This is the middle section of a micro servo's case. It holds the motor and every gear axis, and must draw 2.2 W out of the motor. Sizes in mm; z from the servo's underside, y from the body's centre.

- Covers meet it at z 2.7 and 15.0. The upper one has a 9.9 x 20.2 opening with posts of radius 1.5 round the screws. The host opening is 23 x 13.
- Motor: y -5.76, can 10 x 8 (8 along y), front face at z 14.5, boss 3.97 across; glued.
- Output axis: y 5.25. Bearing 7 across, from z 13.5 to 15.5, bonded. Potentiometer 8 across, face at z 12.2, pilot 4.54, peg 1.14 at x 2.4.
- Gear pin 1.2 across: y -0.45, foot at z 14.3. The gears stand at z 15.8.
- Four 1.2 screws at x ±4.8, y ±9.9.
- Board 8.8 wide, top at z 2.9, y -9.5 to 6.6; its two corners at the motor's end are cut off by 2.7 each way.
- Lead: three 1.1 wires side by side, leaving at +y, clamped between the lower cover and this part's underside.
- The lower cover has two lips, 10.4 across their outsides, y -2 to 6, that reach up to z 3.3 inside this part.
- 100,000 a year.

Heat and accurate gear centres decide this part. Aluminium 6061-T6 carries the heat, and milling cuts the motor pilot, bearing seat and pin hole in one holding, so their distances don't depend on re-clamping.

The body is 12.5 x 22.4 mm. The motor pocket has 0.2 mm a side for glue, which leaves 1.05 mm of wall beside the can and 1.24 mm behind it. Its corners have a 2.1 mm radius, so a stiff cutter reaches the 11.8 mm depth. They leave 0.44 mm to the screw holes at that end, the thinnest wall of the part above its chamfered lower edge. The cavity under the output is 10.5 mm wide, and its 3.3 mm corners leave 0.75 mm between it and the screw holes, above the chamfered mouth.

The deck is 3.6 mm thick at the output. The bearing sits in a 7.02 mm seat, on a shoulder left by the 4.6 mm potentiometer bore. The deck's top 0.8 mm is a spigot with 0.05 mm of play, which centres the upper cover. A recess 0.9 mm deep underneath takes the board, and its chamfered mouth spares the lead. The outer lower edge at +y, over which the lead bends in use, could cut the insulation if it were left sharp, so it has a 0.2 mm chamfer too. This runs all round the underside, in one pass of the cutter. It leaves 0.4 mm of flat outside the screw holes at both ends, and the underside stays flat to y 11.0 for the lead's clamp.

The model, in CadQuery:

```python
"""Middle case."""

import math

import cadquery as cq

BODY_L = 22.4
BODY_W = 12.5
BODY_R = 0.5
LOWER_SEAM, UPPER_SEAM = 2.7, 15.0
COVER_R = 0.4
LEAD_IN = 0.2
SCREW_X, SCREW_Y = 4.8, 9.9
SCREW_HOLE_D = 1.4
SCREW_PLACES = [(sx * SCREW_X, sy * SCREW_Y) for sy in (-1, 1) for sx in (-1, 1)]
OUTPUT_Y = 5.25
PIN_CENTRES, MOTOR_CENTRES = 5.7, 5.31  # output to gear pin, gear pin to motor
PIN_Y = OUTPUT_Y - PIN_CENTRES
MOTOR_Y = PIN_Y - MOTOR_CENTRES
DECK_Z = 15.8
GLUE_PLAY = 0.02  # of the seats that take retaining compound
BREAK = 0.1
GEAR_PIN_DEPTH = 1.5
PIN_SEAT_D = 1.2  # the gear pin's hole in the deck
LOWER_BEARING = (3.0, 7.0, 2.0, 4.2)  # 618/3, open
LOWER_BEARING_Z = 13.5
ROOM_W = 9.9
ROOM_L = 20.2
POST_R = 1.5
SPIGOT_PLAY = 0.05
CAVITY_W, CAVITY_END, CAVITY_START, CAVITY_R, CAVITY_Z = 10.5, 9.4, -5.0, 3.3, 12.2
RECESS_START, RECESS_DEPTH = -9.0, 0.9  # takes the board and the bottom cover's lips
MOTOR_PLAY, MOTOR_POCKET_R = 0.2, 2.1  # a side, for the glue (0.13 at the corners)
MOTOR_PILOT_D, POT_PILOT_D = 4.0, 4.6
PEG_X, PEG_HOLE_D = 2.4, PIN_SEAT_D  # a notch in the potentiometer's pilot clocks it
MOTOR_D = 10.0
MOTOR_FLATS = 8.0
MOTOR_Z = 14.5


def deck(height, play=0.0):
    """The gear room of the top cover, between its four screw posts; less play, the spigot of the middle case."""
    w, l, r = ROOM_W / 2 - play, ROOM_L / 2 - play, POST_R + play
    # Where the posts meet the room's ends and sides
    x = SCREW_X - math.sqrt(r**2 - (l - SCREW_Y) ** 2)
    y = SCREW_Y - math.sqrt(r**2 - (w - SCREW_X) ** 2)
    mx, my = SCREW_X - r * math.sqrt(0.5), SCREW_Y - r * math.sqrt(0.5)
    return (
        cq.Workplane("XY", origin=(0, 0, UPPER_SEAM))
        .moveTo(w, -y)
        .lineTo(w, y)
        .threePointArc((mx, my), (x, l))
        .lineTo(-x, l)
        .threePointArc((-mx, my), (-w, y))
        .lineTo(-w, -y)
        .threePointArc((-mx, -my), (-x, -l))
        .lineTo(x, -l)
        .threePointArc((mx, -my), (w, -y))
        .close()
        .extrude(height)
        .edges("|Z")
        .fillet(COVER_R - play)
    )


def motor_pocket(play, corner):
    """The motor's flat can, its flats across y."""
    r, y = MOTOR_D / 2 + play, MOTOR_FLATS / 2 + play
    x = math.sqrt(r**2 - y**2)
    return (
        cq.Workplane("XY", origin=(0, MOTOR_Y, LOWER_SEAM))
        .moveTo(x, -y)
        .threePointArc((r, 0), (x, y))
        .lineTo(-x, y)
        .threePointArc((-r, 0), (-x, -y))
        .close()
        .extrude(MOTOR_Z - LOWER_SEAM)
        .edges("|Z")
        .fillet(corner)
    )


def cavity(start, depth):
    """The middle case's cavity from start to the lead's end."""
    return (
        cq.Workplane("XY", origin=(0, (start + CAVITY_END) / 2, LOWER_SEAM))
        .rect(CAVITY_W, CAVITY_END - start)
        .extrude(depth)
        .edges("|Z")
        .fillet(CAVITY_R)
    )


def on_deck(body, x, y):
    """A workplane on the deck, its origin at x, y."""
    return body.faces(">Z").workplane(origin=(x, y, DECK_Z))


def break_hole(body, y, size):
    """Chamfer the mouth of the deck's hole at y."""
    mouth = cq.selectors.NearestToPointSelector((0, y, DECK_Z))
    return body.faces(">Z").edges(mouth).chamfer(size)


seat_d, seat_depth = LOWER_BEARING[1] + GLUE_PLAY, DECK_Z - LOWER_BEARING_Z
case = (
    cq.Workplane("XY", origin=(0, 0, LOWER_SEAM))
    .rect(BODY_W, BODY_L)
    .extrude(UPPER_SEAM - LOWER_SEAM)
    .edges("|Z")
    .fillet(BODY_R)
)
# Gear deck, which is the top cover's spigot
case = case.union(deck(DECK_Z - UPPER_SEAM, SPIGOT_PLAY).faces(">Z").edges().chamfer(LEAD_IN))
# Board recess; its mouth and the outer edge are chamfered, as the lead runs over both; cavity and motor pocket
case = case.cut(cavity(RECESS_START, RECESS_DEPTH)).faces("<Z").edges().chamfer(LEAD_IN)
case = case.cut(cavity(CAVITY_START, CAVITY_Z - LOWER_SEAM))
case = case.cut(motor_pocket(MOTOR_PLAY, MOTOR_POCKET_R))
# Motor pilot, bearing seat over the potentiometer's pilot, gear pin's hole
case = on_deck(case, 0, MOTOR_Y).hole(MOTOR_PILOT_D, DECK_Z - MOTOR_Z)
case = on_deck(case, 0, OUTPUT_Y).cboreHole(POT_PILOT_D, seat_d, seat_depth, DECK_Z - CAVITY_Z)
case = break_hole(case, OUTPUT_Y, LEAD_IN / 2)
case = on_deck(case, 0, PIN_Y).hole(PIN_SEAT_D, GEAR_PIN_DEPTH)
case = break_hole(case, PIN_Y, BREAK)
# The notch for the potentiometer's peg, and the screw passages
case = on_deck(case, PEG_X, OUTPUT_Y).hole(PEG_HOLE_D, DECK_Z - CAVITY_Z)
case = on_deck(case, 0, 0).pushPoints(SCREW_PLACES).hole(SCREW_HOLE_D)

result = case
```
